- The outer half of a flat battery housing on a data glove; it must come off to change the cell.
- Datum: the housing's inner face, at mid-width and level with the top of the glove's display box; x toward that box, so the tray lies at negative x; y across, z up.
- Other half: meets at x −2.4 and is hollow to x −1.1; outline y ±21.5, z −18 to 19, corners R 5.5 above and R 3 below. M2 threads at y ±14.4, z 12.4, in bosses that end at x −5.5. Two hooks, 5 mm wide, at y ±9 on the lower edge, their holding faces at x −6.8. Two ribs, at y ±19.35 to ±20.15 and up to z 13, reach into the tray to x −7.4; from z −14.3 to −8.7 and from 5.9 to 9.1 they end at x −4.2.
- Cell: soft pouch, 37 (y) × 25 (z) × 6 mm, on a 0.2 mm strip whose pull tab comes up at the +y side. Nothing may press on it.
- Inlet board: 36 × 8.7 × 0.8 mm, from z 9 to 17.7, outer face at x −6.3, with 1.8 mm holes at y ±8.5, z 11.6, and 2.2 mm holes through which the tray's two screws pass. Its USB-C socket opens at z 19, centred at x −3.9, and needs 9.5 × 3.8 mm.
- Plugging in pushes on the board.
- Room: out to x −10. 300 a year.

The pouch is the delicate part, so this half locates it alone and goes straight on; nothing slides across the cell. At 300 a year the tray is printed in PA12, open side up, with 1.1 mm walls.

- **Cell:** two stops at each end leave 0.25 mm of play and have a lead-in. A rib above and the lower wall hold it the other way. The outer face lies at x −9, which leaves room for cell and strip.
- **Inlet board:** it rests on the rib and the screw bosses. Two 1.6 mm pegs through its holes place it. Alone they are too weak for the push of the USB plug: 20 N would bend them at 40 MPa, close to what printed PA12 bears. The two screws take it, as they clamp the board between the bosses of both halves: with a friction of 0.2 on four faces, 25 N from each screw is enough, and 0.08 Nm gives about 200 N.
- **Closing:** two windows in the lower wall drop behind the hooks with 0.25 mm of play. Two M2 screws hold the upper end, their heads sunk from outside.
- **Openings:** the USB mouth is cut across the joint line. A slot in the +y wall, 2 mm wide at the joint line, exposes the pull tab.

The model, in CadQuery:

```python
"""Housing tray. It locates the cell on all four sides and goes straight on, so nothing of the other half meets the pouch."""

import cadquery as cq

M2_CLEAR = 2.2
M2_HEAD_ROOM = 4.4
PAN_H = 1.6
LEAD_IN = 0.3
PRINTED_PLAY = 0.3
FLAT_W, FLAT_T, FLAT_ROOT, FLAT_END, FLAT_R, FLAT_ROOT_R, FLAT_WALL, FLAT_SEAM = 43, 9, -18, 19, 5.5, 3, 1.1, -2.4
FLAT_SCREWS = ((14.4, 12.4), (-14.4, 12.4))
LATCHES = (9, -9)
LATCH_W = 5
LATCH_X = -6.8
LATCH_PLAY = 0.25
SIDE_SLOT, SIDE_SLOT_H = (-7, 6), 2
USB_SHELL = (8.94, 3.2)
USB_WAY = (9.5, 3.8)
INLET_X = -6.3
INLET_T = 0.8
INLET_W = 36
INLET_PEGS = ((8.5, 11.6), (-8.5, 11.6))
INLET_PEG_D = 1.6
CELL_L = 37
CELL_PLAY, CELL_STOP_H, CELL_STOPS = 0.25, 3.4, ((-14, -9), (6.2, 8.8))  # from z to z, the tray has two stops at each end of the cell
CELL_RIB = (8.8, 9.7)  # it keeps the cell off the screws' bosses, and carries the inlet board's edge


def block(x, y, z):
    """A box between these pairs of limits."""
    size = [abs(b - a) for a, b in (x, y, z)]
    return cq.Workplane("XY").box(*size, centered=False).translate((min(x), min(y), min(z)))


def flat_outline(inset):
    return (
        cq.Sketch()
        .push([(0, (FLAT_ROOT + FLAT_END) / 2)])
        .rect(FLAT_W - 2 * inset, FLAT_END - FLAT_ROOT - 2 * inset)
        .reset()
        .vertices(">Y")
        .fillet(FLAT_R - inset)
        .reset()
        .vertices("<Y")
        .fillet(max(FLAT_ROOT_R - inset, 0.4))
        .reset()
    )


USB_X = INLET_X + INLET_T + USB_SHELL[1] / 2
FLAT_SCREW_SEAT = -FLAT_T + PAN_H + 0.1

floor, end, wall = FLAT_WALL - FLAT_T, CELL_L / 2 + CELL_PLAY, FLAT_W / 2 - FLAT_WALL

tray = (
    cq.Workplane("YZ", origin=(-FLAT_T, 0, 0))
    .placeSketch(flat_outline(0))
    .extrude(FLAT_T + FLAT_SEAM)
    .faces("<X")
    .edges()
    .fillet(1.2)
    .faces(">X")
    .edges()
    .chamfer(0.2)
)
on_floor = cq.Workplane("YZ", origin=(floor, 0, 0))
on_inlet = cq.Workplane("YZ", origin=(INLET_X, 0, 0))
tray = tray.cut(on_floor.placeSketch(flat_outline(FLAT_WALL)).extrude(FLAT_T, combine=False))

bosses = on_floor.pushPoints(FLAT_SCREWS).circle(M2_HEAD_ROOM / 2 + 0.9).extrude(INLET_X - floor, combine=False)
pegs = on_floor.pushPoints(INLET_PEGS).circle(INLET_PEG_D / 2).extrude(INLET_X - floor, combine=False)
peg_tips = on_inlet.pushPoints(INLET_PEGS).circle(INLET_PEG_D / 2).extrude(INLET_T + LEAD_IN, combine=False, taper=10)
tray = tray.union(bosses).union(pegs).union(peg_tips)
tray = tray.union(block((floor, INLET_X), (-INLET_W / 2, INLET_W / 2), CELL_RIB))

top = floor + CELL_STOP_H
for low, high in CELL_STOPS:
    stop = (  # each stop has a lead-in for the cell
        cq.Workplane("XY", origin=(0, 0, low))
        .polyline([(floor, end), (top - 3 * LEAD_IN, end), (top, end + 2 * LEAD_IN), (top, wall), (floor, wall)])
        .close()
        .extrude(high - low)
    )
    tray = tray.union(stop).union(stop.mirror("XZ"))

outside = cq.Workplane(cq.Plane(origin=(-FLAT_T, 0, 0), xDir=(0, -1, 0), normal=(-1, 0, 0)))
tray = (
    tray.copyWorkplane(outside)
    .pushPoints(FLAT_SCREWS)
    .cboreHole(M2_CLEAR, M2_HEAD_ROOM, FLAT_T + FLAT_SCREW_SEAT, depth=FLAT_T + INLET_X)
)

tray = tray.cut(block((FLAT_SEAM, FLAT_SEAM - SIDE_SLOT_H), (FLAT_W / 2, FLAT_W / 2 - FLAT_WALL), SIDE_SLOT))
for y in LATCHES:
    tray = tray.cut(
        block(
            (LATCH_X + LATCH_PLAY, floor),
            (y - LATCH_W / 2 - PRINTED_PLAY, y + LATCH_W / 2 + PRINTED_PLAY),
            (FLAT_ROOT, FLAT_ROOT + FLAT_WALL),
        )
    )

mouth = cq.Workplane("XY", origin=(USB_X, 0, FLAT_END)).rect(USB_WAY[1], USB_WAY[0]).extrude(-FLAT_WALL)
result = tray.cut(mouth)
```
